Two of these tie the side frames of a commode chair together, one in front and one behind, and the rear one is also the pin on which seat and lid turn. Measured from the middle of its axis, it meets the axes of two 22.2 mm steel legs at 252 mm on each side, each leaning 3.5° with its foot outward; 12.7 mm steel rails are welded beneath it at 54 mm, and clamps of 22.5 mm bore turn on it between 72 and 137 mm. Each rail position may bring 390 N down, some 14,600 times, in a chair that is washed often; we need 120,000 a year.

The clamps fix the outside: 22.2 mm tube, which still turns in a 22.5 mm bore once it is powder coated. Weldable S355 suits the legs and rails. The wall is 2 mm because the rail welds are where fatigue would start: 390 N x 198 mm / 589 mm³ gives 131 MPa there, while a 1.2 mm wall would give 196 MPa.

Both ends are notched with a 22.2 mm hole saw, tilted 3.5° to follow the legs. The tube stops 5 mm short of each leg's axis, which cuts off the thin horns that a full notch would leave and the weld would burn away. A 3 mm vent underneath, 70 mm from one leg's axis and clear of the clamps, lets out welding gas and wash water. Front and rear tubes are the same piece.

The model, in CadQuery:

```python
"""Cross tube."""

from math import radians, tan
import cadquery as cq

TUBE_D = 22.2  # 7/8 in steel tube
CROSS_WALL = 2
TUBE_R = TUBE_D / 2
ARM_X, ARM_Z = 240, 600  # axis of the arm tube
LEAN = 3.5
CROSS_Z = 404
CROSS_X = ARM_X + (ARM_Z - CROSS_Z) * tan(radians(LEAN))
NOTCH_D, NOTCH_TIP = 7 / 8 * 25.4, 5  # the hole saw; a cross tube ends so far short of the leg's axis. The weld beads have no shape of their own
VENT_D, VENT_FROM_END = 3, 70  # under each closed tube, for welding and washing
CROSS_VENT = (CROSS_X - VENT_FROM_END, 0)

tube = (
    cq.Workplane("YZ")
    .circle(TUBE_R)
    .circle(TUBE_R - CROSS_WALL)
    .extrude(CROSS_X - NOTCH_TIP, both=True)
)

for side in (1, -1):
    notch = (
        cq.Workplane("XY")
        .circle(NOTCH_D / 2)
        .extrude(TUBE_D, both=True)
        .rotate((0, 0, 0), (0, 1, 0), -side * LEAN)
        .translate((side * CROSS_X, 0, 0))
    )
    tube = tube.cut(notch)

vent = cq.Workplane("XY").moveTo(*CROSS_VENT).circle(VENT_D / 2).extrude(-TUBE_D)
tube = tube.cut(vent)

result = tube
```
